We need the large belt pulley for an orbital shaker, 400 a year, and it must also balance the machine. Opposite the crank's throw it should supply about 250 kg mm.

Heights are from the pulley's lower face, which stands on a 44 mm spacer. The shaft is 32 mm across and has a 56 mm collar at 47, against which the pulley is clamped. A 10 x 8 x 32 key, centred at 25, lies on the throw's side. The key mustn't work loose, and has to be secured from the side with the shaft in place.

The Z-section belt runs at height 10. It comes from a 56 mm pulley (datum diameter) at 1,790 rpm, and this one must turn at 400. Centres are 252 mm.

Bolt heads stop 3 mm below the lower face. At 58 mm a crank housing circles overhead, and the whole pulley is lowered through a hatch 270 mm wide. The space is dry.

The ratio sets the datum diameter: 56 × 1,790 / 400 = 250 mm. The outside is then 254 mm, which passes the hatch with 8 mm each side.

Cast iron is heavy and lets pulley and counterweight be one piece, so no bolted weight can work loose. The weight is a 150° sector of 121 mm radius, 36 mm high on a 10 mm web. As a full sector it gives 36 × ⅔ × 121³ × sin 75° × 7.2 × 10⁻⁶ = 296 kg mm. Rim, hub and draft take off about 42, which leaves some 254. Its top is 12 mm below the circling housing.

Rim, hub and weight all rise from the web with at least 2° of draft, so the sand pattern draws one way. The clamped faces, the 38° groove and the 32 mm bore are then turned, and the keyway is broached.

An M8 hole in the hub lets a set screw press on the key from the open side. At 37 mm up, it lies 7 mm above the rim, so a hex key reaches over.

CAD program (OpenSCAD, mm):

```openscad
// Counterweighted pulley. With stock: the casting, before it is turned.
// The finished lower face lies at z = 318, so take 318 off a z to get the brief's height.

$fn = 192;
eps = 0.01;

SEAT_D = 32;
COLLAR_Z = [365, 373];
KEY = [32, 10, 8];
KEY_DEPTHS = [5, 3.3];
SET_Z = 355;
BELT_Z = 328;
BELT_W = 8.5;
BELT_TOP = 2;
GROOVE = 9.5;
WHEEL_D = 250;
WHEEL_Z = [318, 348];
WHEEL_RIM = 112;
WHEEL_WEB = 10;
HUB_D = 64;
WEIGHT = [121, 150, 364];  // radius, angle, top
CAST_DRAFT = 2;
CORNER_R = 12;
FOOT_R = 3;

WHEEL_R = WHEEL_D / 2 + BELT_TOP;
stock = 0;

web = WHEEL_Z[0] + WHEEL_WEB;
lean = tan(CAST_DRAFT);
low = WHEEL_Z[0] - stock;
hub_top = COLLAR_Z[0] + stock;

function arc(centre, r, from, to, steps) =
    [for (i = [0:steps]) let (a = from + (to - from) * i / steps)
        centre + r * [cos(a), sin(a)]];

function reversed(list) = [for (i = [len(list) - 1:-1:0]) list[i]];

// Fillet between the web and a wall of the given draft, from web to wall:
// [distance from the foot of the wall, height over the web]
function foot(draft) =
    arc([FOOT_R * (1 - sin(draft)) / cos(draft), FOOT_R], FOOT_R, 270, 180 + draft, 12);

// Sector with rounded corners, grown by d
function sector(d) =
    let (r = WEIGHT[0],
         half = WEIGHT[1] / 2,
         inner = r - CORNER_R,
         start = 180 - half + asin(CORNER_R / inner),
         end = 360 - start,
         big = arc([0, 0], r + d, start, end, 72))
    concat(
        arc(inner * [cos(start), sin(start)], CORNER_R + d, 90 - half, start, 24),
        [for (i = [1:len(big) - 2]) big[i]],
        arc(inner * [cos(end), sin(end)], CORNER_R + d, end, 270 + half, 24),
        arc([-CORNER_R / sin(half), 0], CORNER_R + d, 270 + half, 450 - half, 8)
    );

module wheel() {
    hub_foot = HUB_D / 2 + (COLLAR_Z[0] - web) * lean;
    rim_draft = atan(1 / (WHEEL_Z[1] - web));
    rotate_extrude()
        polygon(concat(
            [[0, low], [WHEEL_R + 1.4 * stock, low], [WHEEL_R + stock, WHEEL_Z[1]],
             [WHEEL_RIM + 1, WHEEL_Z[1]]],
            [for (p = reversed(foot(rim_draft))) [WHEEL_RIM - p[0], web + p[1]]],
            [for (p = foot(CAST_DRAFT)) [hub_foot + p[0], web + p[1]]],
            [[HUB_D / 2 - stock * lean, hub_top], [0, hub_top]]
        ));
}

// counterweight, opposite the throw
module counterweight() {
    flare = foot(CAST_DRAFT);
    height = WEIGHT[2] - web;
    levels = concat([[flare[0][0], -1]], flare, [[-height * lean, height]]);
    n = len(sector(0));
    top = (len(levels) - 1) * n;
    polyhedron(
        points = [for (l = levels) for (p = sector(l[0])) [p[0], p[1], web + l[1]]],
        faces = concat(
            [[for (i = [0:n - 1]) i]],
            [[for (i = [n - 1:-1:0]) top + i]],
            [for (k = [0:len(levels) - 2]) for (i = [0:n - 1])
                [k * n + i, (k + 1) * n + i, (k + 1) * n + (i + 1) % n]],
            [for (k = [0:len(levels) - 2]) for (i = [0:n - 1])
                [k * n + i, (k + 1) * n + (i + 1) % n, k * n + (i + 1) % n]]
        )
    );
}

// Section Z groove of 34 or 38 degrees, from its lower lip to its upper.
module vee(pitch_d) {
    r = pitch_d / 2 + BELT_TOP;
    flank = tan(pitch_d <= 80 ? 17 : 19);
    wide = BELT_W / 2 + (BELT_TOP + eps) * flank;
    narrow = BELT_W / 2 - (GROOVE - BELT_TOP) * flank;
    rotate_extrude()
        polygon([[r + eps, BELT_Z - wide], [r - GROOVE, BELT_Z - narrow],
                 [r - GROOVE, BELT_Z + narrow], [r + eps, BELT_Z + wide]]);
}

difference() {
    union() {
        wheel();
        counterweight();
    }
    if (stock == 0) {
        vee(WHEEL_D);
        translate([0, 0, low - eps])
            cylinder(d = SEAT_D, h = hub_top - low + 2 * eps);
        // keyway
        translate([SEAT_D / 2 - KEY_DEPTHS[1], -KEY[1] / 2, low - eps])
            cube([2 * KEY_DEPTHS[1], KEY[1], hub_top - low + 2 * eps]);
        // set screw
        translate([0, 0, SET_Z])
            rotate([0, 90, 0])
                cylinder(r = 4, h = HUB_D);
    }
}
```
